The tail roller of a flat-belt conveyor turns on a fixed axle, 60 of which are needed a year. Two 6002 bearings (15 × 32 × 9 mm) sit in the roller with their outer faces 556 mm apart; between them the roller leaves a 26 mm bore. Belt tension loads each bearing with 460 N. The axle's ends slide along the belt in slots 15 mm wide and 22 mm deep, cut in two blocks whose facing sides are 560 mm apart. An M6 screw in each block, 12 mm in from that side and parallel to the belt, pulls its end of the axle to tension and track the belt.

Stiffness decides the diameter. Each 460 N acts 18.5 mm inside its tracking screw, which puts a constant 8.5 N m between the bearings. A plain 15 mm bar would slope about 4.5 mrad at the bearings, too much for deep-groove ones. A 20 mm body brings that to 1.4 mrad and still passes the 26 mm bore. The stress where it steps down to 15 mm is only about 26 MPa.

I turn it from bright C45 bar. The seats are ground to 14.99 mm: the inner rings stand still under the load, so they can be a sliding fit. Shoulder and circlip groove leave 9.5 mm for each 9 mm bearing, so neither is pinched if lengths vary.

The ends are 14.92 mm, to slide in the slots. At 603 mm overall, 0.5 mm is left at each slot's floor. A cross thread, M6 and right through, takes each tracking screw. Zinc plating keeps rust off, with the fits masked.

CAD program (CadQuery, mm):

```python
"""Tail axle. Each bearing floats between a shoulder and a circlip."""

import cadquery as cq

CHAMFER = 0.5
BETWEEN = 560  # between the facing sides of the blocks
ROLLER_L = 556
BEARING_BORE = 15
BEARING_W = 9
AXLE_SEAT = BEARING_BORE - 0.01
TAIL_FLOAT = 0.25
AXLE_PLAY = 0.5
CIRCLIP_ROOT, CIRCLIP_GROOVE = 14.3, 1.1  # DIN 471, 15 x 1
TAKE_UP_IN = 12
TAKE_UP_DEEP = 22
BOTH = (-1, 1)

AXLE_D, AXLE_END = 20, BETWEEN / 2 + TAKE_UP_DEEP - AXLE_PLAY
AXLE_SHOULDER, AXLE_GROOVE = ROLLER_L / 2 - BEARING_W - TAIL_FLOAT, ROLLER_L / 2 + TAIL_FLOAT

r, groove = BEARING_BORE / 2 - 0.04, (AXLE_GROOVE, AXLE_GROOVE + CIRCLIP_GROOVE)
side = [(AXLE_D / 2, AXLE_SHOULDER), (AXLE_SEAT / 2, AXLE_SHOULDER), (AXLE_SEAT / 2, groove[0]), *[(CIRCLIP_ROOT / 2, z) for z in groove],
        (r, groove[1]), (r, AXLE_END - CHAMFER), (r - CHAMFER, AXLE_END), (0, AXLE_END)]
axle = (
    cq.Workplane("XZ")
    .polyline(side + [(x, -z) for x, z in side[::-1]])
    .close()
    .revolve(360, (0, 0, 0), (0, 1, 0))
)
holes = (
    cq.Workplane("YZ")
    .pushPoints([(0, k * (BETWEEN / 2 + TAKE_UP_IN)) for k in BOTH])
    .circle(6 / 2)
    .extrude(AXLE_D / 2, both=True)
)

result = axle.cut(holes)
```
